Six tool heads of a tenoning machine are set by hand in height and reach. This part moves up and down a column and carries a head's cross slide. Depths are forward from the column's face.

- Column: upright dovetail, 150 mm wide, 18 mm deep, 55 degrees, with an 8 mm gib on one side.
- Lift nut: behind the face, in the middle, with a 25 mm spigot and two M6 screws, 70 mm apart at mid-height.
- Cross slide: moves sideways up to 70 mm. Its groove takes a 150 mm dovetail of 55 degrees; its lips run at 23 mm, its groove's floor at 40 mm.
- Cross screw: Tr20, axis at 34 mm, mid-height. Its nut is 32 mm wide, with a 20 mm spigot.
- Two saws share a column face; their slides' centres must stay 243 mm apart.
- Cross stops: in four of the six places an 8 mm pin, pressed 12 mm into this part's side by the gib, shortens the cross slide's travel. Its axis is at 31 mm, 40 mm from mid-height.
- Heaviest head: about 90 kg, 170 mm in front (estimate).
- Wood dust, weekly oiling.
- One part for all six places, in mirrored stations: 360 a year.

At 360 a year this slide repays a proper sand pattern. Grey iron slides well on iron, and is stress-relieved before both dovetails are milled and their flats scraped.

The body is 210 mm square, with the upright groove behind and the level dovetail in front. The heaviest head tips it with 90 x 9.81 x 0.17 = 150 N·m. Over an effective height of about 140 mm that pulls on the groove's cheeks with 1.1 kN. The thinner cheek, beside the gib, still has 21 mm of iron.

A channel 34 mm wide clears the cross screw and its nut, and leaves 19 mm of plate behind it. Three M8 screws set the gib; the middle one locks the slide.

One edge has a hole for an 8 x 45 mm stop pin, 12 mm deep. The pin stands out 33 mm, so two slides stop 243 mm apart. In the mirrored station the slides are turned over, and one hole still faces its neighbour. Oilers on both sides feed grooves in the sliding face.

CAD program (CadQuery, mm):

```python
"""Lift slide."""

import math
import cadquery as cq

PLAY = 0.05  # running clearance of machined faces
CLEAR = {4: 4.5, 5: 5.5, 6: 6.6, 8: 9, 10: 11, 12: 13.5, 16: 17.5}  # ISO 273 clearance holes
DRILL_POINT, JIG_POINT = 140, 118  # carbide drills, and those of the drill press
OIL_HOLE, OIL_GROOVE_W, OIL_GROOVE_H, OILER_D, OILER_L = 5, 6, 1.5, 8, 9  # DIN 3410 F ball oilers
DOVETAIL_W, DOVETAIL_H, DOVETAIL_ANGLE, DOVETAIL_LAND = 150, 18, 55, 1.5
SLIDE, LIFT_PLATE_T = 210, 22
CHANNEL_Y = (19, 50)
CHANNEL_W = 34
GIB_T = 8
GIB_SEAT = DOVETAIL_W / 2 - 1
GIB_SCREWS = (-80, 0, 80)
GROOVE_OFFSET, SLIDE_GROOVE_L, OILER_OFFSET = 60, 136, 55  # oil grooves across and along a slide, and its oilers along it
LIFT_SPIGOT = 25
LIFT_NUT_SCREWS, LIFT_NUT_SINK = (-35, 35), 7
STOP_PIN_D, STOP_PIN_SEAT, CROSS_STOP_Z = 8, 12, 40  # pressed home in the lift slides
CROSS_NUT_X = GROOVE_OFFSET
CROSS_SPIGOT = 20
CROSS_SPIGOT_L = 13
TOOLING_HOLES = [(x, z) for x in (-40, 40) for z in (-45, 45)]  # hold a slide down while it is milled


def point_length(d, point=DRILL_POINT):
    return d / 2 / math.tan(math.radians(point / 2))


def flank(depth):
    """Half the width of a dovetail, so far behind its face."""
    return DOVETAIL_W / 2 - depth / math.tan(math.radians(DOVETAIL_ANGLE))


def dovetail(face, deep=DOVETAIL_H):
    """(across, height) of one side of a dovetail, from its root to its face. The land clears the groove's corner."""
    return [(flank(deep), face - deep), (flank(DOVETAIL_LAND), face - DOVETAIL_LAND), (flank(DOVETAIL_LAND), face)]


def dovetail_groove(face):
    """(across, height) of the groove over a dovetail with that face, with room for the gib on its + side."""
    lip = DOVETAIL_H - 1 - DOVETAIL_LAND
    side = [(flank(lip), face - DOVETAIL_H), (flank(lip), face - lip), (flank(-PLAY), face + PLAY)]
    return [(u + PLAY + GIB_T + 0.5, v) for u, v in side] + [(-u, v) for u, v in reversed(side)]


def oil_ways(level):
    """An oiler's seat and the hole that leads in from it, on each side of the slide."""
    pilot = OILER_D - 0.2
    seat, end = OILER_L + 2, SLIDE / 2 - GROOVE_OFFSET + 3
    profile = [
        (0, 0),
        (0, OILER_D / 2),
        (OILER_L, OILER_D / 2),
        (OILER_L, pilot / 2),
        (seat, pilot / 2),
        (seat + point_length(pilot - OIL_HOLE), OIL_HOLE / 2),
        (end, OIL_HOLE / 2),
        (end + point_length(OIL_HOLE), 0),
    ]
    return (
        cq.Workplane("XY", origin=(0, level, OILER_OFFSET))
        .polyline([(SLIDE / 2 - depth, r) for depth, r in profile])
        .close()
        .revolve(360, (0, 0), (1, 0))
        .mirror("YZ", union=True)
    )


LIFT_BACK, LIFT_FACE = 1 - DOVETAIL_H, LIFT_PLATE_T + DOVETAIL_H


def make_lift_slide():
    side = [(y, z) for z, y in dovetail(LIFT_FACE)]
    slide = (
        cq.Workplane("XZ", origin=(0, LIFT_PLATE_T, 0))
        .rect(SLIDE, SLIDE)
        .extrude(LIFT_PLATE_T - LIFT_BACK)
        .edges("|Y")
        .fillet(5)
    )
    slide = slide.union(
        cq.Workplane("YZ")
        .polyline(side + [(y, -z) for y, z in reversed(side)])
        .close()
        .extrude(SLIDE / 2, both=True)
    )
    slide = slide.cut(cq.Workplane("XY").polyline(dovetail_groove(0)).close().extrude(SLIDE / 2, both=True))
    slide = slide.cut(
        cq.Workplane("XY", origin=(0, CHANNEL_Y[0], 0)).box(
            SLIDE, LIFT_FACE - CHANNEL_Y[0], CHANNEL_W, centered=(True, False, True)
        )
    )

    # oil grooves, their outlets and the oil hole to the cross nut
    floor = cq.Workplane("XZ", origin=(0, PLAY, 0))
    slide = (
        slide.copyWorkplane(floor)
        .pushPoints([(-GROOVE_OFFSET, 0), (GROOVE_OFFSET, 0)])
        .slot2D(SLIDE_GROOVE_L, OIL_GROOVE_W, 90)
        .cutBlind(-OIL_GROOVE_H)
    )
    slide = (
        slide.copyWorkplane(floor)
        .pushPoints([(-GROOVE_OFFSET, OILER_OFFSET), (GROOVE_OFFSET, OILER_OFFSET)])
        .circle((OIL_HOLE - 1) / 2)
        .cutBlind(PLAY - LIFT_PLATE_T / 2)
    )
    slide = (
        slide.copyWorkplane(floor)
        .center(CROSS_NUT_X, 0)
        .circle((OIL_HOLE - 1) / 2)
        .cutBlind(CROSS_SPIGOT_L - CHANNEL_Y[0])
    )
    slide = slide.cut(oil_ways(LIFT_PLATE_T / 2))

    # lift nut, its screws and their heads, and the cross nut
    channel = cq.Workplane("XZ", origin=(0, CHANNEL_Y[0], 0))
    nut_screws = [(x, 0) for x in LIFT_NUT_SCREWS]
    slide = slide.copyWorkplane(channel).circle(LIFT_SPIGOT / 2).cutBlind(CHANNEL_Y[0] + 1)
    slide = slide.copyWorkplane(channel).pushPoints(nut_screws).circle(11 / 2).cutBlind(LIFT_NUT_SINK)
    slide = slide.copyWorkplane(channel).pushPoints(nut_screws).circle(CLEAR[6] / 2).cutBlind(CHANNEL_Y[0])
    slide = (
        slide.copyWorkplane(channel)
        .center(CROSS_NUT_X, 0)
        .circle(CROSS_SPIGOT / 2)
        .cutBlind(CROSS_SPIGOT_L + 1)
    )

    # lift stop, cross stop and gib screws
    slide = (
        slide.copyWorkplane(cq.Workplane("XY", origin=(0, LIFT_PLATE_T / 2, SLIDE / 2)))
        .circle(STOP_PIN_D / 2)
        .cutBlind(-STOP_PIN_SEAT)
    )
    slide = (
        slide.copyWorkplane(cq.Workplane("YZ", origin=(SLIDE / 2, LIFT_FACE - DOVETAIL_H / 2, CROSS_STOP_Z)))
        .circle(STOP_PIN_D / 2)
        .cutBlind(-STOP_PIN_SEAT)
    )
    slide = (
        slide.copyWorkplane(cq.Workplane("YZ", origin=(SLIDE / 2, -DOVETAIL_H / 2, 0)))
        .pushPoints([(0, z) for z in GIB_SCREWS])
        .circle(8 / 2)
        .cutBlind(GIB_SEAT - SLIDE / 2)
    )

    # tooling holes, with seats for screw heads under the slide's face
    slide = (
        slide.copyWorkplane(cq.Workplane("XZ", origin=(0, LIFT_FACE, 0)))
        .pushPoints(TOOLING_HOLES)
        .circle(CLEAR[6] / 2)
        .cutBlind(LIFT_FACE)
    )
    head = (
        cq.Workplane("XY", origin=(0, LIFT_FACE, 0))
        .polyline([(0, 0), (13 / 2, 0), (13 / 2, -6), (0, -6 - point_length(13, JIG_POINT))])
        .close()
        .revolve(360, (0, 0), (0, 1))
    )
    for x, z in TOOLING_HOLES:
        slide = slide.cut(head.translate((x, 0, z)))
    return slide


result = make_lift_slide()
```
